An LED and its mirror have to share one axis. Your part puts them there, and holds the LED down on its heat sink.

Datum: the sink's face is z 0, with the beam axis as centre. The LED's round board is 20 across and 1.6 thick; a soft thermal pad pushes it up from below. On it sits a 3 mm square LED, 0.8 high. Two M2 × 5 screws go into tapped holes at y ±15. Leads rise through the sink at x ±12.5 and are soldered to the board at x ±8.5.

The mirror's neck, radius 10.8, must rest at z 3.3, and its throat there has a radius of 7.85. The sink's wall leaves a radius of 22.

The LED gives off up to 4.2 W. We build 10,000 lights a year.

Next to a 4.2 W LED the part must keep its shape when hot and must not conduct, so I mould it in PBT-GF30.

It centres on the LED itself, not on its board. A round eye of 2.2 mm radius fits the square's corners, which lie at 2.12 mm, with 0.08 mm of play. The collar takes the mirror's neck with the same play. Both are formed in one piece, so their axes agree.

Underneath, a recess 1.6 mm deep and 20.4 mm across holds the board level against the pad's push. A shallow cone opens from the eye to the mirror's throat, to let low rays out.

Two ears, 2 mm thick, take the screws and leave 3 mm of thread in the sink. A notch on each side, 4.5 mm wide and open from x 7 outward through the collar, clears the leads and their solder. The collar ends at z 4.8, which grips 1.5 mm of the neck.

CAD program (CadQuery, mm):

```python
"""Centring ring. Holds the star down, centres on the LED and takes the reflector's throat"""

import cadquery as cq
from math import sqrt

FOCAL = 3.5
THROAT = 3.3
STAR_D, STAR_T, LED_W, LED_H = 20, 1.6, 3, 0.8  # standard 20 mm LED star
FOCUS = STAR_T + LED_H
RING_SCREW = 15
LEAD_HOLE = 12.5
COLLAR_R, COLLAR_TOP, RING_EAR, EAR_T, RING_PLAY = 10.8, 4.8, 3, 2, 0.08


def turned(*profile):
    """A solid of revolution about z from its (radius, height) corners."""
    return cq.Workplane("XZ").polyline(profile).close().revolve(360, (0, 0, 0), (0, 1, 0))


def downward(z):
    return cq.Plane(origin=(0, 0, z), xDir=(-1, 0, 0), normal=(0, 0, -1))


def mirror_r(z):
    return sqrt(4 * FOCAL * (z - FOCUS + FOCAL))


ears = (
    cq.Workplane("XY")
    .slot2D(2 * RING_SCREW + 2 * RING_EAR, 2 * RING_EAR, 90)
    .pushPoints([(0, RING_SCREW), (0, -RING_SCREW)])
    .circle(1.2)
    .extrude(EAR_T)
)
collar = turned((0, 0), (COLLAR_R + 1.6, 0), (COLLAR_R + 1.4, COLLAR_TOP), (0, COLLAR_TOP))

eye = LED_W / sqrt(2) + RING_PLAY
bore = turned(
    (0, 0), (STAR_D / 2 + 0.2, 0), (STAR_D / 2 + 0.2, STAR_T), (eye, STAR_T), (eye, FOCUS), (mirror_r(THROAT), THROAT),
    (COLLAR_R + RING_PLAY, THROAT), (COLLAR_R + RING_PLAY, COLLAR_TOP), (0, COLLAR_TOP),
)

# room for the leads
notches = (
    cq.Workplane(downward(COLLAR_TOP))
    .pushPoints([(LEAD_HOLE - 1, 0), (1 - LEAD_HOLE, 0)])
    .placeSketch(cq.Sketch().rect(9, 4.5).vertices().fillet(1.5))
    .extrude(COLLAR_TOP, taper=1)
)

result = ears.union(collar).cut(bore).cut(notches)
```
